A drone's nose needs its lower cover, 100 a year, against light rain. x from the middle, nose toward −y, z from the ground.

- The upper cover meets it along a seam through (x, y, z) ±44, −252, 535; ±66, −228, 560; ±89, −188, 574; ±97, −150, 580; ±100, −102.5, 590, and must be located by it. A plane through (0, −244, 573), leaning back 9°, cuts both off in front.
- M3 nuts face outward at x ±85, y −143, z 478, and at x ±62, y −207, z 523. The second pair holds up a shelf with 6 N.
- Side plates reach x ±97.5. Cover them back to y −70, from z 512 to 584. Beam roots cross below z 512, from y −134.
- A folded motor, 93 mm across, stands at x ±130, y −225, z 536 to 562.

This is a curved shell with sideways bosses and an inner lip. A mould would need slides for 100 pieces a year, so I have it laser-sintered in PA12, which is tough and needs no tooling.

The wall is 2 mm, but ahead of y −238 the tip is solid, up to 12.6 mm deep, which takes about 20 g of nylon. A lip inside the seam rises 3 mm and locates the upper cover. At each nut a 10 mm boss reaches out toward the skin; its screw head sits sunk, on 4 mm of nylon. The front pair meets the skin where it slants. Cut square at x 75.5, these bosses would stand 1.5 mm proud at the front edge and stop 3.3 mm short of the wall at the rear. Only about half of each boss would be joined, and rain could get in through the screw hole. So they run on into the wall all round and end flush with the outside of the skin, at x 74 in front and x 81.2 behind.

Behind, only two flat cheeks go on, from x 97.9 to 100, which clears the side plates by 0.4 mm. They end at z 512, above the beam roots, and the belly ends at y −135.5, 1.5 mm ahead of them.

The nose tapers so that the folded motor clears it by about 6 mm. Each side also has a shallow sunk gill and a crease.

CAD program (CadQuery, mm):

```python
"""Nose lower cover."""

import math
import cadquery as cq

BAY_Y = 102
BULKHEAD_T = 6
FRAME_Y = BAY_Y + BULKHEAD_T
SILL_Z = 512
POST_LAP = 2
TAB_X = 85
TAB_Y = -143
TAB_Z = 478
SHELF_TAB_X = 62
SHELF_TAB_Y = -207
SHELF_TAB_Z = 523
WALL = 2
SKIN_X = 100
NOSE = [(-252, (26, 606), (30, 604), (44, 535), (43.5, 533.5), (43, 532)),
        (-238, (34, 607.5), (38, 606), (57, 554), (56, 538), (54, 527)),
        (-228, (44, 608.5), (48, 607), (66, 560), (64, 536), (60, 520)),
        (-210, (47, 610), (66, 607), (80, 570), (77, 528), (71, 506)),
        (-188, (47, 611), (80, 607), (89, 574), (88, 500), (85, 488)),
        (-160, (47, 611.5), (89, 607), (95, 578), (93, 518), (91, 471)),
        (-154, (47, 611), (89.5, 607), (95.5, 579), (94.5, 524), (91.5, 467.5)),
        (-150, (47, 611), (90, 607), (97, 580), (100, 528), (92, 465)),
        (-136, (47, 610.5), (91, 607), (99, 582), (100, 535), (93, 458)),
        (-120, (47, 610), (92, 607), (100, 585), (100, 539), (93, 458)),
        (-102.5, (47, 609), (92, 606.5), (100, 590), (100, 542), (93, 458))]
BELLY_END = -135.5
CHEEK_Y = -70
CHEEK_TOP = 584
FACE_Y, FACE_Z, FACE_TILT = -244, 573, 9
GILL, GILL_DEEP = [(-162, 574), (-157, 575), (-147, 531), (-172, 507), (-186, 499), (-174, 510), (-153, 530)], 0.8
CREASE, CREASE_W, CREASE_DEEP = ((-147, 540), (-70, 543.5)), 1, 0.5
CLEAR = {2.5: 2.9, 3: 3.4, 4: 4.5}
SIDES = (1, -1)


def span(xs, ys, zs):
    (x0, x1), (y0, y1), (z0, z1) = sorted(xs), sorted(ys), sorted(zs)
    return cq.Workplane("XY", origin=(x0, y0, z0)).box(x1 - x0, y1 - y0, z1 - z0, centered=False)


def rod(at, way, d, length):
    return cq.Workplane(cq.Plane(origin=at, normal=way)).circle(d / 2).extrude(length)


def outline(points):
    return cq.Wire.makePolygon([cq.Vector(*p) for p in points], close=True)


def both_sides(y, half):
    """A section across the fuselage at y, from the (x, z) points of its left half."""
    return outline([(x, y, z) for x, z in half] + [(-x, y, z) for x, z in reversed(half)])


def ruled(wires):
    return cq.Solid.makeLoft(wires, True)


FACE = cq.Plane(origin=(0, FACE_Y, FACE_Z), xDir=(1, 0, 0), normal=(0, -math.cos(math.radians(FACE_TILT)), math.sin(math.radians(FACE_TILT))))


def inset(k, column, axis):
    """How far the inside of the wall lies from a nose line, across (axis 0) or upright (axis 1), where that line slopes."""
    near = [j for j in (k - 1, k + 1) if 0 <= j < len(NOSE)]
    return WALL * math.hypot(1, max(abs((NOSE[j][column][axis] - NOSE[k][column][axis]) / (NOSE[j][0] - NOSE[k][0])) for j in near))


skin, sunk, room, lips = [], [], [], []
for k, (y, _, edge, seam, waist, belly) in enumerate(NOSE):
    skin.append(both_sides(y, [seam, waist, belly]))
    sunk.append(both_sides(y, [(x - GILL_DEEP, z) for x, z in (seam, waist, belly)]))
    side = WALL + 0.1 if y > BELLY_END else inset(k, 3, 0)
    if k:
        room.append(both_sides(y, [(seam[0] - side, seam[1] + 1), (waist[0] - max(side, inset(k, 4, 0) * (y < BELLY_END - 1)), waist[1]), (belly[0] - inset(k, 5, 0), belly[1] + inset(k, 5, 1))]))
    if -230 < y < BELLY_END:
        x, z, lean = seam[0] - inset(k, 3, 0), seam[1], 4 * (seam[0] - edge[0]) / (edge[1] - seam[1])
        lips.append(outline([(u, y, v) for u, v in ((x + 0.6, z - 6), (x + 0.6, z - 0.6), (x - 0.7, z - 0.6), (x - 1 - lean, z + 3), (x - 2.8 - lean, z + 3), (x - 2.6, z - 3))]))

gills = cq.Workplane("YZ").polyline(GILL).close().extrude(SKIN_X + 1, both=True).cut(ruled(sunk))

hollow = cq.Workplane(obj=ruled(room))
# The bosses stay solid under the skin, so that the front pair ends flush with its slant
for s in SIDES:
    for x, y, z, length in ((TAB_X, TAB_Y, TAB_Z, 8), (SHELF_TAB_X, SHELF_TAB_Y, SHELF_TAB_Z, 20)):
        hollow = hollow.cut(rod((s * x, y, z), (s, 0, 0), 10, length))

lip = ruled(lips)  # locates the upper cover
cheek_x, cheek_y = SKIN_X - WALL - 0.1, -FRAME_Y - POST_LAP - 1
cover = (
    cq.Workplane(obj=ruled(skin))
    .cut(cq.Workplane(FACE).rect(300, 300).extrude(50))
    .cut(hollow)
    .cut(gills)
    .union(lip)
    .union(lip.mirror("YZ"))
    .cut(span((-110, 110), (BELLY_END, 0), (440, SILL_Z)))
    .cut(span((-cheek_x, cheek_x), (cheek_y, 0), (440, 600)))
)
for s in SIDES:
    cover = cover.union(span((s * cheek_x, s * SKIN_X), (cheek_y - WALL, CHEEK_Y), (SILL_Z, CHEEK_TOP)))  # ends at the sill, to pass over the beam
    crease = (
        cq.Workplane("YZ", origin=(s * (SKIN_X - CREASE_DEEP), 0, 0))
        .polyline([*CREASE, *[(y, z + CREASE_W) for y, z in reversed(CREASE)]])
        .close()
        .extrude(s * WALL)
    )
    cover = cover.cut(crease)
    for x, y, z in ((TAB_X, TAB_Y, TAB_Z), (SHELF_TAB_X, SHELF_TAB_Y, SHELF_TAB_Z)):
        cover = cover.cut(rod((s * x, y, z), (s, 0, 0), CLEAR[3], 5)).cut(rod((s * (x + 4), y, z), (s, 0, 0), 6.4, 25))

result = cover
```
